Wanted: the rear bearing carrier of a servo motor, which is also its terminal box. Datum: front joint face and shaft axis; x right, y up, angles anticlockwise from x, seen from the rear.

- Front: housing bore 62 mm with an O-ring at its mouth, M3 threads at (±19, ±29) for self-sealing cap screws, 3 mm dowel at (32.1, 13).
- Brake on the front face: spigot 37.45 x 1.5 mm, three M3 on a 51 mm circle from 100°.
- Bearing 35 x 11 mm from 20 to 31 mm; 70 N across, 200 N rearward.
- Lead ducts pass at radius 26.5: 5.8 x 11.6 mm at 130°, 5.8 x 8.6 at 70°. So does the brake's socket, 4.8 x 7.6 at 165°.
- Top at y = 43.5: two 25 mm square connectors at x = ±14.5, 27.5 mm back, M2.5 on 19.8 mm squares.
- Rear at 46 mm: cover, M3 at x = ±31.2, y = 33.25 and -25.75; encoder support, M3 at ±(29.5, 12); earth, M3 at (-29.5, 21).

Coolant mist outside. 5,000 a year.

Bearing, brake and housing must share one axis. The piece is die-cast in A380, and its spigot, brake seat and bearing seat are turned in one chucking.

The bearing sits in a hub standing on a 4.5 mm floor. A 30 mm shoulder behind it takes the 200 N rearward thrust, and a circlip groove ahead of it takes pull the other way. The seat is held to 35.000 to 35.016 mm, since aluminium opens when warm.

The room round the hub is open to the rear for wiring. Three windows in the floor clear the ducts and the socket by at least 0.2 mm. Thick corners and ribs on the walls carry the M3 threads.

Under the connector screws the roof is 6.5 mm thick. Their holes, 5.7 mm deep with the drill's point, stay blind and let no coolant in. Two 18 mm openings in the roof pass the leads. The four housing screws go through the floor outside the O-ring, so each must seal its own hole under its head; plain screws would let coolant in.

CAD program (build123d, mm):

```python
"""Rear shield."""

from functools import cache
from math import cos, radians, sin, sqrt, tan
from build123d import *

SIDE = 72
CORNER_D = 92
CORNER_R = 2
HALF = SIDE / 2
SHIELD_L = 19
FRONT_L = 32
STACK_L = 82
REAR_L = 51
PEDESTAL_L = 46
FRONT_AT = SHIELD_L
STACK_AT = FRONT_AT + FRONT_L
REAR_AT = STACK_AT + STACK_L
PEDESTAL_AT = REAR_AT + REAR_L
STOCK = 0.5
DRAFT_LONG = 0.7
DRAFT = 1.3
LEAD_IN = 0.4
PILOT_PLAY = 0.05
BEARING_FIT = 0.01
PITCH = {2.5: 0.45, 3: 0.5, 4: 0.7, 5: 0.8}
CLEARANCE = {2.5: 2.7, 3: 3.4, 4: 4.5, 5: 5.3}
DRILL_POINT = 140
DOWEL_D = 3
DOWEL_IN = 3.5
REAR_PILOT_D, REAR_PILOT_BORE, REAR_PILOT_L = 62, 60, 2.5
PEDESTAL_TOP, PEDESTAL_TOP_W, PEDESTAL_EAVE = 43.5, 58, 37.5
SLOPE_L, SLOPE_FOOT, PEDESTAL_EDGE_R = 10.5, 36, 1.3
FLOOR_T, CAVITY_W, CAVITY_TOP, CAVITY_BOTTOM = 4.5, 66.4, 38.8, -33.6
REAR_HUB_D, REAR_HUB_L, REAR_HUB_MOUTH, REAR_SHOULDER_D = 41.6, 34, 36.6, 30
RIB_X, RIB_Y, EARTH_RIB_Y, RIB_W = 29.5, 12, 21, 6.4
ROOF_RIB_Y, ROOF_BAY_W, ROOF_BAY_TOP_W = 37, 14, 9  # ribs keep the holes of the connector screws blind
JOINT_SCREW_X, JOINT_SCREW_Y = 19, 29
DUCT_R = 26.5
DUCT_WALL = 0.85
WINDOW_PLAY = 0.3
WAY_PITCH, SOCKET_T, SOCKET_EDGE_R, SOCKET_PLAY = 3, 3.8, 1.3, 0.15
PHASE_WAY, SENSOR_WAY, BRAKE_WAY = (130, 3, 1.5), (70, 2, 1.5), (165, 2, -1.5)  # angle, poles, place of the key
DUCTS = [PHASE_WAY, SENSOR_WAY]
WINDOWS = [*DUCTS, BRAKE_WAY]
COVER_MID = (PEDESTAL_TOP - HALF) / 2
COVER_SCREW_X, COVER_SCREW_Y = 31.2, 29.5
CONNECTOR_X, CONNECTOR_Z, CONNECTOR_HOLE_D = 14.5, 27.5, 18
BASE_SCREWS = 19.8
BEARING, REAR_BEARING_AT = (15, 35, 11), 204
BORE_CLIP = (37, 30.2, 1.5)
CLIP_PLAY = 0.1
REAR_SEAT_Z = REAR_BEARING_AT - PEDESTAL_AT
BRAKE_PCD = 51
BRAKE_PILOT_D = 37.5
BRAKE_PILOT_L = 1.5


def polar(r, angle):
    return r * cos(radians(angle)), r * sin(radians(angle))


def bolt_circle(pcd, count, start):
    return [polar(pcd / 2, start + 360 * k / count) for k in range(count)]


def corners(x, y, middle=(0, 0)):
    return [(middle[0] + i * x, middle[1] + j * y) for i, j in ((1, 1), (-1, 1), (-1, -1), (1, -1))]


def lean(length, angle):
    return length * tan(radians(angle))


JOINT_HOLES = corners(JOINT_SCREW_X, JOINT_SCREW_Y)
COVER_HOLES = corners(COVER_SCREW_X, COVER_SCREW_Y, (0, COVER_MID))
BRAKE_LUG_ANGLE = 100
BRAKE_HOLES = bolt_circle(BRAKE_PCD, 3, BRAKE_LUG_ANGLE)
SUPPORT_HOLES = [(RIB_X, RIB_Y), (-RIB_X, -RIB_Y)]
EARTH_HOLE = (-RIB_X, EARTH_RIB_Y)
REAR_DOWEL = polar(34.6, 22)
CONNECTOR_HOLES = [p for side in (1, -1) for p in corners(BASE_SCREWS / 2, BASE_SCREWS / 2, (side * CONNECTOR_X, CONNECTOR_Z))]
THREAD_L = {2.5: 4, 3: 6.5, 4: 12}  # depth that each tap goes to


def half_section(points, rounds=None):
    """The section through (radius, z) points, to revolve; rounds gives the radius at a point's index."""
    with BuildSketch(Plane.XZ) as sketch:
        with BuildLine():
            Polyline(*points, close=True)
        make_face()
        for index, radius in (rounds or {}).items():
            fillet(sketch.vertices().sort_by_distance((*points[index], 0))[0], radius)
    return sketch.sketch


def ring_section(bore, outside, start, end, radius=0):
    points = [(bore / 2, start), (outside / 2, start), (outside / 2, end), (bore / 2, end)]
    return half_section(points, dict.fromkeys(range(4), radius) if radius else None)


def to_axis(contour):
    """The section between a turned contour and the axis."""
    return half_section([(0, contour[0][1]), *contour, (0, contour[-1][1])])


def to_outside(contour):
    """The section of all that lies outside a turned contour."""
    return half_section([(SIDE, contour[0][1]), *contour, (SIDE, contour[-1][1])])


def drafted(sketch, start, end, angle):
    """A prism that has the sketch's outline at the height start, and narrows toward end."""
    base = Plane((0, 0, start), z_dir=(0, 0, end - start))
    with BuildPart() as prism:
        extrude(Pos(0, 0, start) * sketch, abs(end - start), dir=base.z_dir)
        draft(prism.faces().filter_by(Plane.XY, reverse=True), base, angle)
    return prism.part


def drilled(d, depth):
    """A blind hole from the origin along -z, with the drill's point."""
    with BuildPart() as hole:
        revolve(half_section([(0, 0), (d / 2, 0), (d / 2, -depth), (0, -depth - lean(d / 2, 90 - DRILL_POINT / 2))]), Axis.Z)
    return hole.part


def tap_drill(size, depth):
    """Diameter and depth of the hole under a thread."""
    return size - PITCH[size], depth + 3 * PITCH[size]


def tapped(size, depth=None):
    depth = depth or THREAD_L[size]
    with BuildPart() as hole:
        add(drilled(*tap_drill(size, depth)))
        Cylinder(size / 2, depth, align=(Align.CENTER, Align.CENTER, Align.MAX))
    return hole.part


def facing_front(points, z=0):
    return [Location((x, y, z), (180, 0, 0)) for x, y in points]


def facing_rear(points, z):
    return [Pos(x, y, z) for x, y in points]


def circles(points, d):
    with BuildSketch() as sketch:
        with Locations(*points):
            Circle(d / 2)
    return sketch.sketch


def edges_at(part, z):
    return part.edges().filter_by(lambda e: all(abs((e @ t).Z - z) < 1e-4 for t in (0, 0.5, 1)))


def pedestal_outline(rise=0):
    """The section of rear shield and cover flange; rise carries its chamfers on upward."""
    top = PEDESTAL_TOP_W / 2 - rise * (HALF - PEDESTAL_TOP_W / 2) / (PEDESTAL_TOP - PEDESTAL_EAVE)
    foot = sqrt((CORNER_D / 2) ** 2 - HALF**2)
    right = [(foot, -HALF), (HALF, -foot), (HALF, PEDESTAL_EAVE), (top, PEDESTAL_TOP + rise)]
    return [(x, y, CORNER_R) for x, y in right + [(-x, y) for x, y in reversed(right)]]


def rounded(outline):
    """A sketch from corners (x, y) or (x, y, radius)."""
    with BuildSketch() as sketch:
        Polygon(*[p[:2] for p in outline], align=None)
        for x, y, radius in (p for p in outline if len(p) == 3):
            fillet(sketch.vertices().sort_by_distance((x, y, 0))[0], radius)
    return sketch.sketch


def pilot(d, face, end):
    """A spigot from its chamfered end to the face that it stands on."""
    way = 1 if face > end else -1
    return [(d / 2 - LEAD_IN, end), (d / 2, end + way * LEAD_IN), (d / 2, face)]


SEAT_R = (BEARING[1] + BEARING_FIT) / 2
REAR_SEAT_END = REAR_SEAT_Z + BEARING[2]
PEDESTAL_PILOT = pilot(REAR_PILOT_D - PILOT_PLAY, 0, -REAR_PILOT_L)
PEDESTAL_BORE = [(REAR_PILOT_BORE / 2, -REAR_PILOT_L - 1), (REAR_PILOT_BORE / 2, 0), (BRAKE_PILOT_D / 2 + LEAD_IN, 0),
                 (BRAKE_PILOT_D / 2, LEAD_IN), (BRAKE_PILOT_D / 2, BRAKE_PILOT_L + 1), (REAR_HUB_MOUTH / 2, BRAKE_PILOT_L + 2),
                 (SEAT_R + LEAD_IN, REAR_SEAT_Z - 5), (SEAT_R, REAR_SEAT_Z - 4), (SEAT_R, REAR_SEAT_END),
                 (REAR_SHOULDER_D / 2, REAR_SEAT_END), (REAR_SHOULDER_D / 2, REAR_HUB_L + 1)]


def terminal_room():
    """The rear shield's room at its mouth, with ribs for the screws of cover, torque support, earth and connectors."""
    def rib(x, y):
        way = 1 if x > 0 else -1
        wall, tip, half = way * CAVITY_W / 2, x - way * RIB_W / 2, way * RIB_W / 2
        return [(wall, y - half, 2), (tip, y - half, 3), (tip, y + half, 3), (wall, y + half, 2)]

    x, reach, wall = COVER_SCREW_X - RIB_W / 2, COVER_SCREW_Y - RIB_W / 2, CAVITY_W / 2
    right = [(x, CAVITY_BOTTOM, 2), (x, COVER_MID - reach, 3), (wall, COVER_MID - reach, 2), (wall, COVER_MID + reach, 2), (x, COVER_MID + reach, 3), (x, ROOF_RIB_Y, 2),
             (CONNECTOR_X + ROOF_BAY_W / 2, ROOF_RIB_Y, 2), (CONNECTOR_X + ROOF_BAY_TOP_W / 2, CAVITY_TOP, 2),
             (CONNECTOR_X - ROOF_BAY_TOP_W / 2, CAVITY_TOP, 2), (CONNECTOR_X - ROOF_BAY_W / 2, ROOF_RIB_Y, 2)]
    room = right + [(-x, y, r) for x, y, r in reversed(right)]
    return [*room[:3], *rib(*SUPPORT_HOLES[0]), *room[3:-3], *rib(*EARTH_HOLE), *rib(*SUPPORT_HOLES[1]), *room[-3:]]


DUCT_GROWTH = SOCKET_PLAY + DUCT_WALL
WINDOW_GROWTH = DUCT_GROWTH + WINDOW_PLAY


def socket_size(poles, growth=0):
    """Thickness, width and corner radius of a lead socket, grown all round."""
    return SOCKET_T + 2 * growth, WAY_PITCH * poles + 0.6 + 2 * growth, SOCKET_EDGE_R + growth


def socket_outline(poles, growth=0):
    with BuildSketch() as sketch:
        RectangleRounded(*socket_size(poles, growth))
    return sketch.sketch


@cache
def cast_rear_shield():
    end, nose, hub_r = PEDESTAL_L + STOCK, -REAR_PILOT_L - STOCK, REAR_HUB_D / 2
    with BuildPart() as casting:
        add(drafted(rounded(pedestal_outline(rise=0.8)), end, -STOCK, DRAFT_LONG))
        rise = (PEDESTAL_TOP - SLOPE_FOOT) / SLOPE_L
        with BuildSketch(Plane.YZ):
            Polygon((SLOPE_FOOT - rise, -1), (SIDE, -1), (SLOPE_FOOT + 2 * rise * SLOPE_L, 2 * SLOPE_L), align=None)
        extrude(amount=SIDE, both=True, mode=Mode.SUBTRACT)
        front, slope = casting.faces().filter_by(lambda f: f.normal_at().Z < -0.5).sort_by(Axis.Z)
        fillet(set(front.edges()) ^ set(slope.edges()), PEDESTAL_EDGE_R)
        inner, outer = REAR_PILOT_BORE / 2 - STOCK, REAR_PILOT_D / 2 + STOCK
        revolve(half_section([(inner - 0.2, 0), (inner, nose), (outer, nose), (outer + 0.2, 0)]), Axis.Z)
        add(drafted(rounded(terminal_room()), end, FLOOR_T, DRAFT), mode=Mode.SUBTRACT)
        revolve(to_axis([(hub_r + lean(REAR_HUB_L, DRAFT), 0), (hub_r, REAR_HUB_L)]), Axis.Z)
        fillet(edges_at(casting, FLOOR_T), 0.8)
        core = [(REAR_HUB_MOUTH / 2 - 0.6, -STOCK), (SEAT_R - 0.7, REAR_SEAT_END - STOCK),
                (REAR_SHOULDER_D / 2 - 0.4, REAR_SEAT_END - STOCK), (REAR_SHOULDER_D / 2 - 0.6, REAR_HUB_L)]
        revolve(to_axis(core), Axis.Z, mode=Mode.SUBTRACT)
    return casting.part


top = Plane((0, PEDESTAL_TOP, 0), x_dir=(1, 0, 0), z_dir=(0, 1, 0))
with BuildPart() as shield:
    add(cast_rear_shield())
    split(bisect_by=Plane.XY.offset(-REAR_PILOT_L))
    split(bisect_by=Plane.XY.offset(PEDESTAL_L), keep=Keep.BOTTOM)
    split(bisect_by=top, keep=Keep.BOTTOM)
    for cut in (to_outside(PEDESTAL_PILOT), to_axis(PEDESTAL_BORE)):
        revolve(cut, Axis.Z, mode=Mode.SUBTRACT)
    revolve(ring_section(0, BORE_CLIP[0], REAR_SEAT_Z - BORE_CLIP[2] - CLIP_PLAY, REAR_SEAT_Z), Axis.Z, mode=Mode.SUBTRACT)
    with BuildSketch():
        for angle, poles, _ in WINDOWS:
            with PolarLocations(DUCT_R, 1, angle):
                add(socket_outline(poles, WINDOW_GROWTH))
        add(circles(JOINT_HOLES + BRAKE_HOLES, CLEARANCE[3]))
    extrude(amount=FLOOR_T + 1, both=True, mode=Mode.SUBTRACT)
    with Locations(facing_front([REAR_DOWEL])):
        add(drilled(DOWEL_D + 0.1, DOWEL_IN), mode=Mode.SUBTRACT)
    with Locations(facing_rear([*COVER_HOLES, *SUPPORT_HOLES, EARTH_HOLE], PEDESTAL_L)):
        add(tapped(3), mode=Mode.SUBTRACT)
    with Locations(top):
        with Locations(*[(x, -z) for x, z in CONNECTOR_HOLES]):
            add(tapped(2.5), mode=Mode.SUBTRACT)
        with Locations((CONNECTOR_X, -CONNECTOR_Z), (-CONNECTOR_X, -CONNECTOR_Z)):
            Hole(CONNECTOR_HOLE_D / 2, PEDESTAL_TOP - ROOF_RIB_Y + 1)

result = shield.part
```
